After each joint, a jet of air must blow spare solder off a soldering iron's tip and back into a fume tube. The air pipe is held in a 4.2 mm hole through a 10 mm plate, and a push-in valve for 4 mm tube, with an 11 mm socket, goes on behind. From the hole's centre on the plate's front face, the raised tip is 15.5 mm left, 74 in front and 21.5 below. The fume tube, 30 across, runs straight back from a mouth 10 mm behind the tip, its centre 5 mm above the tip's end. The mouth is cut 40 degrees off square: the 10 mm is at its centre, and its top edge stands 12.6 mm further back. Its lower edge reaches 2.6 mm in front of the tip, and a notch 20 mm wide there lets the iron pass. The iron's sleeve, 10.5 across, passes down through 35 mm and must not be touched. Air is at up to 0.4 MPa, the tip at up to 480 °C. Yearly number: 300.

The jet has to blow backwards while the pipe comes from behind, so the pipe passes the iron and turns round in front of it. Brass tube of 4 x 0.75 suits the push-in valve, bends tightly and needs no coating.

It runs 14 mm behind the plate for the valve's socket and 44 mm straight in front. A 24 degree bend then takes it down and to the left, past the iron's sleeve with about 2 mm to spare and past the slanted mouth of the fume tube with about 1 mm. After 52 mm a 180 degree bend turns it back, and a 6 mm straight end aims the jet.

The outlet lies about 10 mm from the raised tip and points 21 degrees upward, so the air crosses the tip's end and goes on into the middle of the fume tube. Both bends have a 6 mm radius and need only one former.

CAD program (FreeCAD, mm):

```python
"""Blast pipe. Its rear end is at the origin, on the hole's axis and 24 mm behind the plate's front face; front is -Y, left is -X and up is +Z."""

import FreeCAD as App
import Part
from FreeCAD import Vector

PLATE_T = 10
BLAST_D = 4
BLAST_WALL = 0.75
BLAST_TAIL = 14
BLAST_LEAD, BLAST_SWING, BLAST_DIP, BLAST_RUN, BLAST_ROLL, BLAST_R, BLAST_JET = 44, -26, 24, 52, -24, 6, 6
DOWN = Vector(0, 0, -1)
FRONT = Vector(0, -1, 0)


def bent_path(start, heading, toward, moves):
    """The centre line of a bent tube: ("feed", mm), ("turn", degrees) and ("bend", degrees, radius)."""
    point, edges = start, []
    for word, amount, *radius in moves:
        if word == "feed":
            end = point + heading * amount
            edges.append(Part.LineSegment(point, end).toShape())
            point = end
        elif word == "turn":
            toward = App.Rotation(heading, amount).multVec(toward)
        else:
            axis, centre = heading.cross(toward), point + toward * radius[0]
            middle, end = [centre - App.Rotation(axis, a).multVec(toward) * radius[0] for a in (amount / 2, amount)]
            edges.append(Part.Arc(point, middle, end).toShape())
            bend = App.Rotation(axis, amount)
            heading, toward = bend.multVec(heading), bend.multVec(toward)
            point = end
    return Part.Wire(edges)


BLAST_MOVES = [("feed", BLAST_TAIL + PLATE_T + BLAST_LEAD), ("turn", BLAST_SWING), ("bend", BLAST_DIP, BLAST_R), ("feed", BLAST_RUN),
               ("turn", BLAST_ROLL), ("bend", 180, BLAST_R), ("feed", BLAST_JET)]
moves = BLAST_MOVES
d = BLAST_D
wall = BLAST_WALL

path = bent_path(Vector(0, 0, 0), FRONT, DOWN, moves)
outer, inner = [path.makePipeShell([Part.Wire(Part.makeCircle(r, Vector(0, 0, 0), FRONT))], True, False)
                for r in (d / 2, d / 2 - wall)]
tube = outer.cut(inner)

result = tube
Part.show(result)
```
